- Levelling foot for a heavy wash sink, turned by hand with a hook spanner (DIN 1810 B 58-62, 5 mm pin).
- Datum: mouth of the plastic socket in the leg, facing down.
- Socket: plain bore 60.4 mm for the first 29 mm, then 23 mm of M56 x 2 internal thread. Above it the leg is hollow for another 100 mm.
- Travel: 25 mm, with a firm stop at the inner end and no thread visible at the outer end.
- A rubber pad plugs into the underside, 10 mm deep; it can be moulded to suit any bore from 45 to 52 mm.
- Load: 1,440 N straight down when the sink rocks on two feet.
- Stands on floors mopped with detergent.
- Four per sink, 4,000 a year.

A large thread and a hollow underside point to thick-walled pipe instead of solid bar. Stainless pipe of about 60.3 mm with a 49.2 mm bore needs turning only on the outside, and the raw bore takes the rubber pad.

The body is 60 mm across, 0.2 mm clear of the socket all round, and 39 mm high. Its shoulder is the inner stop: it meets the end of the plain bore. At full extension 4 mm of the body is still inside the socket, so the thread stays hidden.

Above the shoulder come a 4 mm thread relief and M56 x 2 up to 84 mm overall. That leaves 20 mm engaged, ten turns, with the foot fully out. The thinnest wall, under the thread root, is 1.9 mm: 305 mm² of section, so 1,440 N gives under 5 MPa.

Two opposite 5 mm holes, 5 mm above the underside, take the spanner's pin, at the inner stop too: 10 mm of the body shows there, which leaves 2.5 mm above the holes for the thickness of the hook. This sets the body's height. With a 36 mm body only 7 mm would show, and the socket would cover the top 0.5 mm of the holes, so a foot run home couldn't be started out again with the spanner. The extra 3 mm would also lift the sink, so the leg's designer is asked to cut the legs shorter by as much.

CAD program (CadQuery, mm):

```python
"""Foot. Origin in the middle of its underside, thread upward; the socket's mouth is at z = 35 with the foot fully out, and at z = 10 with it fully in."""

import cadquery as cq

FOOT_D = 60
FOOT_H = 39
FOOT_THREAD = 56
FOOT_PITCH = 2
FOOT_THREAD_L = 45
FOOT_RELIEF = 4
FOOT_BORE = 49.2
FOOT_HOLE_D, FOOT_HOLE_Z = 5, 5  # for the pin of a hook spanner, DIN 1810 B 58-62


def holes(plane, centres, d, reach=3):
    """Cutter for round holes; it reaches equally far to both sides of the plane."""
    return cq.Workplane(plane).pushPoints(centres).circle(d / 2).extrude(reach, both=True)


def turned(profile):
    """Body of revolution about z, from (radius, z) corners."""
    return cq.Workplane("XZ").polyline(profile).close().revolve(360, (0, 0), (0, 1))


FOOT_ROOT = FOOT_THREAD / 2 - 0.75 * FOOT_PITCH
FOOT = [(FOOT_BORE / 2, 0), (FOOT_D / 2, 0), (FOOT_D / 2, FOOT_H), (FOOT_ROOT, FOOT_H), (FOOT_ROOT, FOOT_H + FOOT_RELIEF), (FOOT_THREAD / 2, FOOT_H + FOOT_RELIEF),
        (FOOT_THREAD / 2, FOOT_H + FOOT_THREAD_L - 1.5), (FOOT_ROOT, FOOT_H + FOOT_THREAD_L), (FOOT_BORE / 2, FOOT_H + FOOT_THREAD_L)]

foot = turned(FOOT).cut(holes("YZ", [(0, FOOT_HOLE_Z)], FOOT_HOLE_D, FOOT_D))

result = foot
```
